A stand for one slotted optical switch inside a slide module.
- Datum: the floor it stands on, and the plane on which the switch's ears lie.
- Switch: ears 26 long and 3 thick, with two clearance holes for M3, 19 apart and 26.5 above the floor. Its body is 6.4 wide, stands 13.4 out from the ear plane and reaches 6 below the holes; a plug hangs 8 lower.
- Floor: two M3 threads 15 apart, parallel to the ears and 9.5 in front of the ear plane.
- The switching point must be adjustable by at least 1 mm each way along the travel, from above, with the switch fitted.
- Room: a wall 9.3 behind the ear plane, a housing 14.7 in front. The next stand is 27 away along the travel.
- No load but the switch's 3 g and its lead.
- 1,800 a year, three in each module.

An angle with one bend does this job: laser cut from 3 mm DC01, bent, tapped and zinc plated.

The thickness comes from the threads. The switch is screwed straight into the upright, and 3 mm gives an M3 screw six turns without loose nuts. The upright is 32 mm high, which leaves metal above the holes at 26.5 mm.

The foot lies under the switch and ends 14 mm in front of the ear plane, 0.7 mm short of the housing. It has two slots, 3.4 mm wide with 3 mm between the centres of their ends, so the stand shifts 1.5 mm each way. Their centres are 7.5 mm from the middle and the switch's body reaches only 3.2 mm, so a key comes down beside it.

The bracket is 26 mm wide, as long as the ears, and with the stands 27 mm apart it leaves 1 mm to the next one at mid-adjustment, so two neighbours can't both move 1 mm toward each other. The brief asks that of each, and the pair is 1 mm short of it. A narrower bracket wouldn't help, because the ears would still meet. So the floor's designer is asked to drill the home switch's two threads 2 mm further from the limit switch's, which sets the two stands 29 mm apart and leaves 3 mm, enough for the full 1.5 mm of both. The bracket is the same for all three switches.

The part in CadQuery (millimetres):

```python
"""Switch bracket."""

import cadquery as cq

CLEARANCE = {2: 2.4, 3: 3.4, 4: 4.5, 5: 5.5, 6: 6.6}
SEAT_Z = 11
SWITCH_Z = 37.5
SWITCH_L = 26
SWITCH_HOLES = 19
STAND_T, STAND_R, STAND_FOOT, STAND_H = 3, 2, 17, 32
STAND_SLOTS, STAND_SLOT_Y, STAND_ADJUST = 15, 9.5, 3

toe = STAND_FOOT - STAND_T
bent = [(toe, 0), (toe, STAND_T), (0, STAND_T), (0, STAND_H), (-STAND_T, STAND_H), (-STAND_T, 0)]
bracket = (
    cq.Workplane("YZ")
    .polyline(bent)
    .close()
    .extrude(SWITCH_L / 2, both=True)
    .edges(cq.selectors.NearestToPointSelector((0, 0, STAND_T)))
    .fillet(STAND_R)
    .edges(cq.selectors.NearestToPointSelector((0, -STAND_T, 0)))
    .fillet(STAND_R + STAND_T)
)

slots = (
    cq.Workplane("XY")
    .center(0, STAND_SLOT_Y)
    .rarray(STAND_SLOTS, 1, 2, 1)
    .slot2D(STAND_ADJUST + CLEARANCE[3], CLEARANCE[3])
    .extrude(STAND_T)
)
holes = (
    cq.Workplane("XZ")
    .center(0, SWITCH_Z - SEAT_Z)
    .rarray(SWITCH_HOLES, 1, 2, 1)
    .circle(3 / 2)
    .extrude(STAND_T)
)

result = bracket.cut(slots).cut(holes)
```
